- Carries 6.8 A from the left end of one resistor element to the right end of the element below.
- Datum, with the stack stood on end as for assembly: the first M5 terminal screw, which points sideways. The second is parallel to it, 184.4 mm to the right (between the clamped faces) and 40 mm lower.
- In front: an earthed plane, 15 mm from the screws' axes; keep 8 mm of air.
- Behind: live windings at up to 315 °C, 7 mm from the axes; keep 8 mm from the long crossing.
- Above the right-hand end, another bare lead of 2.2 mm runs off to the right, 10 mm below the datum's level. Keep 6 mm from it.
- The crane vibrates, and nothing supports the part between its screws.
- 2,000 a year.

The crossing has to thread between an earthed plane and hot windings that are only 22 mm apart. I run it 3.5 mm in front of the screw axes. A 2.2 mm wire there has 10.4 mm of air in front and 9.4 mm behind.

In height it runs 20 mm below the datum, halfway between the two screws. The other lead is then 10 mm above it, or 7.8 mm from face to face.

Soft bare copper suits the heat. At 6.8/3.8 = 1.8 A/mm² it adds little heat of its own, and a single solid wire is stiff enough to hold its own shape; its behaviour in vibration is to be tested. The wire former makes it in one piece: an eye of 5.3 mm bore, a short leg, a 3 mm bend, the long run, and the same again at the other end. Each eye is a U closed by a second bend.

The model, in OpenSCAD:

```openscad
// Upper jumper.

$fn = 96;

ELEMENTS = 10;
PITCH = 40;
TOP_PLATE = 483;
SADDLES = 4;
SADDLE_PITCH = 54;
GROOVES = 15;
GROOVE_PITCH = 3.2;
THICK_D = 1.6;
MEDIUM_D = 1.3;
THIN_D = 1.1;
WIRE_D = [THICK_D, THICK_D, THICK_D, THICK_D, THIN_D, THIN_D, MEDIUM_D, MEDIUM_D, MEDIUM_D, THICK_D];
LEFT_GROOVE = 3;
RIGHT_GROOVE = 55;
SCREW_Y = -65;                // at each terminal a turn is drawn out into an eye
SCREW_Z = -8;
COPPER_D = 2.2;               // the runs lie 10 mm inside the mounting plane, and 9 clear of the windings
COPPER_R = 3;
RUN_Y = -68.5;
EYE_BORE = 5.3;               // an eye is a U, closed by a second bend
EYE_PLAY = 0.7;
EYE_TIP = 1.5;
JUMPERS = [[[1, "L", 1], [2, "R", 1], 455], [[9, "R", 1], [10, "L", 1], 140]];  // from, to, height of the run
M5_WASHER = [5.3, 10, 1];
PLATE_Z = [for (n = [1 : ELEMENTS]) TOP_PLATE - (n - 1) * PITCH];
SADDLE_X = [for (i = [0 : SADDLES - 1]) (i - (SADDLES - 1) / 2) * SADDLE_PITCH];
GROOVE_X = [for (x = SADDLE_X) for (i = [0 : GROOVES - 1]) x + (i - (GROOVES - 1) / 2) * GROOVE_PITCH];

n = 1;
d = COPPER_D;

function unit(v) = v / norm(v);
function point(corner) = [corner[0], corner[1], corner[2]];
function reversed(list) = [for (i = [len(list) - 1 : -1 : 0]) list[i]];

// The vector v, turned by the angle a about a unit axis.
function turned(v, axis, a) =
    v * cos(a) + cross(axis, v) * sin(a) + axis * (axis * v) * (1 - cos(a));

// Thinner wire lies toward its groove's right flank, so that the links between elements are flat.
function turn_x(element, groove) = GROOVE_X[groove] + (THICK_D - WIRE_D[element - 1]) / 2;

// The middle of the first or second copper eye at a terminal; a washer lies between each two.
function terminal(element, end, eye) = [
    turn_x(element, end == "L" ? LEFT_GROOVE : RIGHT_GROOVE)
        + (WIRE_D[element - 1] - COPPER_D) / 2 + eye * (M5_WASHER[2] + COPPER_D),
    SCREW_Y,
    PLATE_Z[element - 1] + SCREW_Z
];

// A copper eye round a screw that lies along x, for a wire that comes from the corner last.
function eye_corners(screw, last) =
    let (
        r = (EYE_BORE + COPPER_D) / 2,
        way = screw - point(last),
        a = atan2(way[2], way[1]) - asin(r / norm(way)),
        ahead = [0, cos(a), sin(a)],
        aside = [0, -sin(a), cos(a)]
    )
    [for (p = [[r, -r], [r, r], [-r - EYE_PLAY, r], [-r - EYE_PLAY, -EYE_TIP]])
        concat(screw + ahead * p[0] + aside * p[1], [r])];

// Copper that leaves one eye forward, runs along the front and turns back to the other; its origin is the first eye.
function run_corners(start, end, height) =
    let (bends = [for (x = [0, end[0] - start[0]]) [x, RUN_Y - start[1], height - start[2], COPPER_R]])
    concat(
        reversed(eye_corners([0, 0, 0], bends[0])),
        bends,
        eye_corners(end - start, bends[1])
    );

function jumper_corners(n) =
    let (jumper = JUMPERS[n - 1], start = jumper[0], end = jumper[1])
    run_corners(
        terminal(start[0], start[1], start[2]),
        terminal(end[0], end[1], end[2]),
        jumper[2]
    );

// The wire's section at a point of its centre line; side is square to the way.
function ring(at, way, side) =
    [for (i = [0 : $fn - 1])
        let (a = 360 * i / $fn)
        at + (side * cos(a) + cross(way, side) * sin(a)) * d / 2];

// The sections from corner i on, for a wire that is formed as far as the point at.
function wire_rings(corners, at, side, i = 1) =
    let (here = point(corners[i]), way_in = unit(here - point(corners[i - 1])))
    i == len(corners) - 1 ? [ring(here, way_in, side)] :
    let (
        way_out = unit(point(corners[i + 1]) - here),
        r = corners[i][3],
        axis = unit(cross(way_in, way_out)),
        angle = acos(way_in * way_out),
        setback = r * tan(angle / 2),
        start = here - way_in * setback,
        end = here + way_out * setback,
        centre = start + cross(axis, way_in) * r,
        steps = max(1, round($fn * angle / 360)),
        first = norm(start - at) > 0.001 ? 0 : 1      // without a straight, the last bend goes on
    )
    concat(
        [for (k = [first : steps])
            let (a = angle * k / steps)
            ring(centre + turned(start - centre, axis, a), turned(way_in, axis, a), turned(side, axis, a))],
        wire_rings(corners, end, turned(side, axis, angle), i + 1)
    );

// A formed wire, from its corners [x, y, z, bend radius]; its first straight is square to x.
module wire(corners) {
    start = point(corners[0]);
    way = unit(point(corners[1]) - start);
    side = [1, 0, 0];
    rings = concat([ring(start, way, side)], wire_rings(corners, start, side));
    last = (len(rings) - 1) * $fn;

    polyhedron(
        points = [for (section = rings) for (p = section) p],
        faces = concat(
            [[for (i = [0 : $fn - 1]) i]],
            [for (k = [0 : len(rings) - 2]) for (i = [0 : $fn - 1])
                let (a = k * $fn + i, b = k * $fn + (i + 1) % $fn)
                each [[a, a + $fn, b + $fn], [a, b + $fn, b]]],
            [[for (i = [$fn - 1 : -1 : 0]) last + i]]
        ),
        convexity = 6
    );
}

wire(jumper_corners(n));
```
